Design the foot that joins a steel box beam to its column. The beam is 250 mm wide with a flat underside and ends flush with the foot. Datum is the foot's centre, y along the beam. The column has six M12 bolts at x = ±145, y = -100, 0 and 100. The columns can stand up to 5 mm out along y. Washers are 24 mm across and must clear the beam's sides. A 25 mm hole in the beam's underside, at the datum, has to stay open until the beam is finished, to let out chips and hot air.

The foot carries 5.2 kN downward, and a 10 kN blow along y when the carriage hits its stop. Overall width is limited to 400 mm. It is levelled with shims, indoors. Two go on each beam, so 400 a year.

A flat plate welded under the beam is enough: 350 × 275 × 15 in S235, laser cut with all its openings in one pass.

The six slots are 14 × 24 with their length along the beam. An M12 bolt can shift 6 mm each way, which covers the 5 mm column error. Its washer clears the beam's side by 145 - 12 - 125 = 8 mm, and 23 mm of plate remains outside the slots. The blow comes to 10 / 6 = 1.7 kN a bolt. It runs along the slots, so only friction holds it: at a coefficient of 0.15 each bolt must clamp with 1.7 / 0.15 = 11 kN. An M12 of class 8.8 tightened to 60 N m gives about 25 kN.

A window of 160 × 180 in the middle keeps the vent open and still leaves the beam bearing on plate at both sides and both ends. The underside stays as rolled, because shims do the levelling.

CAD program (build123d, mm):

```python
"""Foot plate."""

from build123d import *

FOOT_W, FOOT_L, FOOT_T, FOOT_R = 350, 275, 15, 2  # levelled with shims on site; the undersides stay as rolled
FOOT_SLOT_W, FOOT_SLOT_L, FOOT_SLOT_SPAN, FOOT_SLOT_PITCH = 14, 24, 290, 100  # for M12 anchor bolts
FOOT_WINDOW_W = 160
FOOT_WINDOW_L = 180
FOOT_WINDOW_R = 20


def row(middle, pitch, count):
    return [middle + pitch * (k - (count - 1) / 2) for k in range(count)]


def grid(xs, ys):
    return [(x, y) for x in xs for y in ys]


FOOT_SLOTS = grid(row(0, FOOT_SLOT_SPAN, 2), row(0, FOOT_SLOT_PITCH, 3))

with BuildPart() as foot:
    with BuildSketch():
        RectangleRounded(FOOT_W, FOOT_L, FOOT_R)
        RectangleRounded(FOOT_WINDOW_W, FOOT_WINDOW_L, FOOT_WINDOW_R, mode=Mode.SUBTRACT)
        with Locations(FOOT_SLOTS):
            SlotOverall(FOOT_SLOT_L, FOOT_SLOT_W, rotation=90, mode=Mode.SUBTRACT)
    extrude(amount=FOOT_T)

result = foot.part
```
